Under a motor's rear cover, each of three cable plugs needs a firm place where fingers can join it to the harness. One part carries one plug; 12,000 are needed a year.

Distances are from the shaft's axis, outward (y) and sideways (x).
- Housing: two lugs with M4 threads at x = ±15, y = 68 mm, their faces level.
- Plug: a snap foot, 12 mm along x and 6 mm along y, centred at x = 0, y = 51.5 mm. Its barbs catch 2.2 mm below the plug's underside and spring in by 0.5 mm a side.
- Room: y from 41 to 73 mm, x within ±28 mm. Resolver clamps lie inside, the cover outside.
- Hand force on the plug: taken as 80 N, pressing down.
- Dry and closed, but warm.

The foot sets the thickness: 2 mm of sheet leaves 0.2 mm of play under the barbs. Galvanised DX51D needs no further coating. The outline is laser-cut and tumbled, and nothing is bent.

The plate is 42 mm wide and runs from y = 43 to 72.5 mm, clear of clamps and cover. A slot of 12.2 x 6.2 mm takes the foot with 0.2 mm of play, so that the barbs spring out behind its long edges. Two 4.5 mm holes fit the M4 screws.

The slot overhangs the screws by 16.5 mm. Pressing with 80 N bends the section through the holes, 33 mm wide and 2 mm thick: 1,320 N mm / 22 mm³ = 60 MPa, well below the steel's yield. The corners are rounded 4 mm to spare fingers and leads.

The part in CadQuery (millimetres):

```python
"""Plug bracket."""

import cadquery as cq

CLEARANCE = {3: 3.4, 4: 4.5, 5: 5.5, 6: 6.6, 8: 9, 10: 11}
BRACKET_HALF, BRACKET_Y, BRACKET_T = 21, (43, 72.5), 2
BRACKET_HOLES = ((-15, 68), (15, 68))
FOOT_AT = (0, 51.5)
FOOT_L = 12
FOOT_W = 6
FOOT_PLAY = 0.2

bracket = (
    cq.Workplane("XY")
    .center(0, sum(BRACKET_Y) / 2)
    .rect(2 * BRACKET_HALF, BRACKET_Y[1] - BRACKET_Y[0])
    .extrude(BRACKET_T)
    .edges("|Z")
    .fillet(4)
)
foot = (
    cq.Workplane("XY")
    .center(*FOOT_AT)
    .rect(FOOT_L + FOOT_PLAY, FOOT_W + FOOT_PLAY)
    .extrude(BRACKET_T)
)
holes = (
    cq.Workplane("XY")
    .pushPoints(BRACKET_HOLES)
    .circle(CLEARANCE[4] / 2)
    .extrude(BRACKET_T)
)

result = bracket.cut(foot).cut(holes)
```
